Driving a 420 mm wide conveyor belt in a dry food-packing hall, this roller turns at 140 rpm with 10 N m, or 18 N m at peak. The belt's two runs pull it sideways with up to 1,000 N together. Measured from the belt's middle, the side rails' inner faces are at 218 mm to each side; 6002 bearings (15 x 32 x 9 mm) sit in them, flush with those faces. On one side a gearmotor with a 14 mm hollow shaft stands on the rail's outer face at 230 mm. Its bore ends at 326 mm, where an M5 screw draws the parts together, and it has a keyway for a 5 x 5 x 40 mm key. The belt must run true without edge guides, and the roller's top must be level with the bed, 25 mm above the bearings' axis. One is needed per cell, 25 a year.

Roller and shaft are one piece, turned from 50 mm bright 303 bar. It needs no paint or welds, and both journals run true to the face. The solid body sags only 5 x 1,000 x 430³ / (384 x 200,000 x 307,000) = 0.02 mm under the belt.

The face is 430 mm long, 5 mm wider than the belt at each side. Its middle 230 mm is cylindrical at 50 mm; from there it tapers to 49.6 mm at the ends. This crown steers the belt to the middle.

Next come 20 mm shoulders, 436 mm apart, which meet the bearings' inner rings at the rail faces. The journals are 15 mm with a light press. Beyond one of them a 14 mm shaft, a sliding fit, runs to 326 mm with a milled keyseat and an M5 hole in its end. Peak torque gives 18,000 / 539 = 33 MPa there, before the keyseat's effect.

The part in build123d (millimetres):

```python
"""Drive pulley."""

import math
from collections import namedtuple
from build123d import *

EDGE = 0.5
TIGHT = 0.011
SLIP = 0.01
PITCH = {3: 0.5, 4: 0.7, 5: 0.8, 6: 1, 8: 1.25, 10: 1.5, 12: 1.75, 16: 2, 20: 2.5}  # ISO metric coarse
PULLEY_D = 50
PULLEY_L = 430
CROWN, CROWN_FLAT = 0.4, 115  # the drive pulley is so much thinner at its ends, so that the belt tracks
SIDE_T = 12
SIDE_IN = 218
SIDE_OUT = SIDE_IN + SIDE_T
GEARMOTOR_SHAFT = 14
Z = Vector(0, 0, 1)
UP = (Align.CENTER, Align.CENTER, Align.MIN)
BOTH = (-1, 1)
Bore = namedtuple("Bore", "at way d depth kind", defaults=["drilled"])  # kind: drilled, reamed, flat, tapped, "fine" for a pitch of 1, or "blind" for a tapped blind hole
Turned = namedtuple("Turned", "outside inside", defaults=[()])  # (radius, z) with z rising; a third number is the radius of the arc that ends there


def pilot_depth(bore):
    """A blind thread is drilled three pitches deeper than it is tapped."""
    return bore.depth + 3 * PITCH[bore.d] if bore.kind == "blind" else bore.depth


def drill(bores):
    """Cuts these holes in the part that is being built."""
    for d, depth, kind in dict.fromkeys(b[2:] for b in bores):
        alike = [b for b in bores if b[2:] == (d, depth, kind)]
        with Locations(*[Plane(b.at, z_dir=b.way) for b in alike]):
            Cylinder(d / 2, depth, align=UP, mode=Mode.SUBTRACT)
            if kind == "blind":
                Cylinder((d - PITCH[d]) / 2, pilot_depth(alike[0]), align=UP, mode=Mode.SUBTRACT)


def steps(*rows, side=1, edge=EDGE):
    """A stepped face of a turned piece from rows (diameter, from, to), its corners chamfered; side -1 for a bore."""
    points = []
    for k, (d, z0, z1) in enumerate(rows):
        drops = [side * (d - rows[n][0]) / 2 if 0 <= n < len(rows) else 4 * edge for n in (k - 1, k + 1)]
        a, b = (min(edge, max(drop, 0) / 2) for drop in drops)
        points += [(d / 2 - side * a, z0), (d / 2, z0 + a)] if a else [(d / 2, z0)]
        points += [(d / 2, z1 - b), (d / 2 - side * b, z1)] if b else [(d / 2, z1)]
    return points


def half_section(shape):
    """The half section of a turned piece, in the XZ plane."""
    with BuildSketch(Plane.XZ) as section:
        with BuildLine():
            inside = shape.inside or [(0, shape.outside[0][1]), (0, shape.outside[-1][1])]
            for face in (shape.outside, inside):
                for a, b in zip(face, face[1:]):
                    RadiusArc(a[:2], b[:2], -b[2]) if len(b) > 2 else Line(a[:2], b[:2])
            for end in (0, -1):
                if math.dist(shape.outside[end][:2], inside[end][:2]) > 1e-6:
                    Line(shape.outside[end][:2], inside[end][:2])
        make_face()
    return section.sketch


DRIVE_BEARING = (15, 32, 9)
DRIVE_END, DRIVE_KEY, DRIVE_KEY_Z = SIDE_OUT + 96, (5, 5, 40, 3), SIDE_OUT + 66
DRIVE_END_HOLE = [Bore((0, 0, DRIVE_END), -Z, 5, 15, "blind")]
DRIVE_STEPS = steps((DRIVE_BEARING[0] + TIGHT, -SIDE_OUT + 1, -SIDE_IN), (20, -SIDE_IN, -PULLEY_L / 2), (PULLEY_D - CROWN, -PULLEY_L / 2, PULLEY_L / 2), (20, PULLEY_L / 2, SIDE_IN),
                    (DRIVE_BEARING[0] + TIGHT, SIDE_IN, SIDE_OUT), (GEARMOTOR_SHAFT - SLIP, SIDE_OUT, DRIVE_END))
DRIVE_PULLEY = Turned(sorted([*DRIVE_STEPS, *[(PULLEY_D / 2, s * CROWN_FLAT) for s in BOTH]], key=lambda corner: corner[1]))


def key_seat(key, d, z):
    """The outline of a key, lying on the floor of its seat at +x."""
    with BuildSketch(Plane.YZ.offset(d / 2 - key[3])) as seat:
        with Locations((0, z)):
            SlotOverall(key[2], key[0], rotation=90)
    return seat.sketch


with BuildPart() as pulley:
    revolve(half_section(DRIVE_PULLEY), Axis.Z)
    extrude(key_seat(DRIVE_KEY, GEARMOTOR_SHAFT, DRIVE_KEY_Z), amount=DRIVE_KEY[1], mode=Mode.SUBTRACT)
    drill(DRIVE_END_HOLE)

result = pulley.part
```
